Cooling air for a finned motor comes from a fan on the rear shaft end. A cover must guard this fan and turn its air forward over the fins. Radii count from the axis, z rearward from a plane 2 mm ahead of the housing's rear face; mm.
- Fan: 156 across, z 44 to 83. It draws from the rear and throws outward, in either direction of running.
- Fins: roots at radius 92, tips at 108, where they end at z -2.6. Air should leave at z 0; ribs on the rear shield guard that gap.
- Fixing: three lugs on the rear shield, at the top and both sides, 15 wide and ending at z 20. Each has an M5 thread at radius 111, z 11.8, in a seat that leans 10° to face slightly rearward.
- Floor: 111.75 below the axis.
- No opening at the back may admit a 12 mm finger.
- Damp rooms; 30,000 a year.

This is a guard and an air duct in one, and at 30,000 a year it pays to draw it from sheet. DC01 steel, 1 mm thick, is drawn twice, trimmed and then pierced. Bare, it would rust in damp rooms, so it must be painted inside and out after piercing, the slots' edges included. The main bends have radii of 8 to 10 mm, so that the sheet flows without tearing.

Round the rear half of the fan the wall lies at a radius of 89 to 90 mm, which leaves about 10 mm round the fan. Ahead of that it steps out and widens to 110 mm at the mouth. This turns the air forward, and the mouth's inside stands 1 mm beyond the fin tips.

The back has 30 radial slots in two rings. They are 8 mm wide, which stops a 12 mm finger, and together they open 69 cm² to the air.

Three blisters, about 3 mm high, fit over the lugs, each with a stiffening bead behind its screw hole. There is none at the bottom: the plain wall clears the floor by only 1.75 mm, and a blister at radius 112 would touch it. Two 4 mm holes sit low on the sides.

CAD program (CadQuery, mm):

```python
"""Cowl."""

import cadquery as cq

CLEAR = {4: 4.5, 5: 5.5, 6: 6.6}
QUARTERS = (0, 90, 180, 270)
COWL_R = 110
COWL_L = 104
COWL_T = 1
COWL_SCREW_Z, COWL_SEAT_R, COWL_SLOPE = 12, 112, 10
COWL_HOLE_D, COWL_HOLES = 4, [
    cq.Location((0, 0, 0), (0, 0, 1), a) * cq.Location((105.5, 0, 40), (0, 1, 0), 90) for a in (-30, 210)
]
GRILLE_W, GRILLE = 8, ((20, 44, 72), (10, 21, 32))  # radial slots: count, from, to
COWL_SEATS = [
    cq.Location((0, 0, 0), (0, 0, 1), a)
    * cq.Location((COWL_SEAT_R, 0, COWL_SCREW_Z), (0, 1, 0), 90 - COWL_SLOPE)
    for a in QUARTERS[:3]
]


def outline(*corners):
    """A closed wire through corners (u, v) or (u, v, radius), counterclockwise."""
    face = cq.Face.makeFromWires(cq.Wire.makePolygon([cq.Vector(*c[:2]) for c in corners], close=True))
    for u, v, radius in (c for c in corners if len(c) == 3):
        corner = min(face.Vertices(), key=lambda p: (p.Center() - cq.Vector(u, v)).Length)
        face = face.fillet2D(radius, [corner])
    return face.outerWire()


def turned(wire):
    """The outline (r, z) revolved about Z."""
    return cq.Workplane("XZ").placeSketch(cq.Sketch().face(wire)).revolve(360, (0, 0, 0), (0, 1, 0))


def above(z):
    """The room above height z."""
    return cq.Workplane("XY", origin=(0, 0, z)).box(400, 400, 200, centered=(True, True, False))


def cowl_form(inset):
    """The room within the cowl's outside (0) or inside (COWL_T), drawn on past the mouth."""
    side = [(COWL_R + 0.6, -6), (104.5, 54, 10), (90, 63, 8), (88, COWL_L, 9)]
    profile = outline(*side, (-inset, COWL_L), (-inset, -6))
    if inset:
        profile = profile.offset2D(-inset)[0]
    form = turned(profile)
    # blisters over the top and side lugs, each stiffened by a bead behind its screw
    blister = (
        cq.Workplane(cq.Plane(COWL_SEATS[0]))
        .center(COWL_SCREW_Z + 4, 0)
        .workplane(offset=-inset)
        .ellipse(50 - 0.4 * inset, 14 - 0.4 * inset)
        .workplane(offset=inset - 9)
        .ellipse(59 - 1.4 * inset, 23 - 1.4 * inset)
        .loft()
    )
    bead = turned(
        outline((0, 10), (3.5 - inset, 10), (3.2 - inset, 39 - inset, 3 - inset), (0, 39 - inset))
    ).translate((COWL_SEAT_R - 5, 0, 0))
    for tool in (blister, bead):
        for a in QUARTERS[:3]:
            form = form.union(tool.rotate((0, 0, 0), (0, 0, 1), a))
    return form.intersect(above(-3))


cowl = cowl_form(0).cut(cowl_form(COWL_T)).intersect(above(0))
for seat in COWL_SEATS:
    cowl = cowl.cut(cq.Workplane(cq.Plane(seat)).cylinder(4 * COWL_T, CLEAR[5] / 2))
for hole in COWL_HOLES:
    cowl = cowl.cut(cq.Workplane(cq.Plane(hole)).cylinder(4 * COWL_T, COWL_HOLE_D / 2))
for count, start, end in GRILLE:
    cowl = cowl.cut(
        cq.Workplane("XY", origin=(0, 0, COWL_L))
        .polarArray((start + end) / 2, 0, 360, count)
        .slot2D(end - start + GRILLE_W, GRILLE_W)
        .extrude(-COWL_T)
    )

result = cowl
```
